Glaze the opening in a mill's aluminium side wall, so that the operator sees the cut and chips stay in. Measured in mm back from the control strip and up from the bench, the opening's corners are 117,148; 586,148; 586,302; 515,318; 515,568; 582,570; 582,590; 508,724 and 266,724, and the pane lies on the wall's inner face, where M4 threads wait at 140,139; 350,139; 560,139; 595,240; 565,554; 490,734; 290,734 and 141,276, each with a headed sleeve of 6 mm shank, 4 mm long, and 12 mm head. The bridge fills everything behind 520 between heights 325 and 535, a partition stands at 611, the deck at height 116 and the roof's flange at 775, and a 14 mm post for the hood's gas spring stands on the wall's inner face at 220.4,651.9; the room may warm by 30 K, and 120 panes are needed a year.

The pane must stop chips, stay clear and grow more than the wall it hangs on. Polycarbonate sheet, 4 mm thick, is tough enough not to shatter, and a router cuts outline and holes in one clamping.

The outline overlaps the opening by about 23 mm at the bottom and lower rear, which leaves room for the screws. At the bridge it steps forward to 517, 3 mm clear of it, so the overlap there is only 2 mm and carries no screw. The slanting front edge passes the gas spring's post 2.3 mm clear.

Polycarbonate grows about 42 millionths per kelvin more than aluminium. Over the 690 mm between the farthest screws, 30 K makes 0.87 mm. The holes are therefore 7 mm for the 6 mm sleeves, which gives 0.5 mm at each end in either direction. The sleeves' 12 mm heads still cover them. But 4 mm sheet may come 0.2 mm thicker or thinner, and on thick sheet the heads of sleeves with 4 mm shanks pinch the pane, so that it cannot slide. The sleeves' designer is therefore asked for shanks 4.3 mm long, which leave the thickest sheet 0.1 mm of play under the heads and the thinnest 0.5 mm. Hole centres stay about 14 mm from the edge.

The part in build123d (millimetres):

```python
"""Side pane."""

from build123d import *

RIGHT = (1, 0, 0)
UP = (0, 0, 1)
PANE_T, PANE_HOLE = 4, 7
SIDE_PANE = [(84, 125, 4), (609, 125, 4), (609, 321, 4), (517, 321, 4), (517, 539, 4), (607, 539, 4), (607, 600, 4), (525, 749, 4), (257, 749, 4)]
PANE_SCREWS = [(140, 139), (350, 139), (560, 139), (595, 240), (565, 554), (490, 734), (290, 734), (141, 276)]


def at_x(x, points):
    return [(x, *p) for p in points]


def facing(point, way):
    return Plane(origin=point, z_dir=way).location


def outline(corners):
    """A sketch through corners (u, v), or (u, v, radius)."""
    with BuildSketch() as sketch:
        Polygon(*[c[:2] for c in corners], align=None)
        for c in corners:
            if len(c) > 2 and c[2]:
                fillet(sketch.vertices().sort_by_distance((c[0], c[1], 0))[0], c[2])
    return sketch.sketch


def prism(sketch, axis, limits, mode=Mode.ADD):
    """Extrudes a sketch along x (drawn in y, z), y (x, z) or z (x, y)."""
    low, high = sorted(limits)
    plane = {"x": Plane.YZ.offset(low), "y": Plane.XZ.offset(-high), "z": Plane.XY.offset(low)}[axis]
    extrude(plane * sketch, high - low, dir=plane.z_dir, mode=mode)


def turned(profile, points=((0, 0, 0),), way=UP, mode=Mode.ADD):
    """A body of revolution through (diameter, distance) at each point, along way."""
    corners = [(0, 0, profile[0][1])] * (profile[0][0] > 0) + [(d / 2, 0, h) for d, h in profile] + [(0, 0, profile[-1][1])] * (profile[-1][0] > 0)
    solid = Solid.revolve(Face(Wire.make_polygon(corners)), 360, Axis.Z)
    with Locations(*[facing(p, way) for p in points]):
        add(solid, mode=mode)


def rod(d, limits, points=((0, 0, 0),), way=UP, mode=Mode.ADD):
    turned([(d, limits[0]), (d, limits[1])], points, way, mode)


def drilled(points, way, d, depth):
    rod(d, (0, depth), points, way, Mode.SUBTRACT)


with BuildPart() as pane:
    prism(outline(SIDE_PANE), "x", (0, PANE_T))
    drilled(at_x(0, PANE_SCREWS), RIGHT, PANE_HOLE, PANE_T)

result = pane.part
```
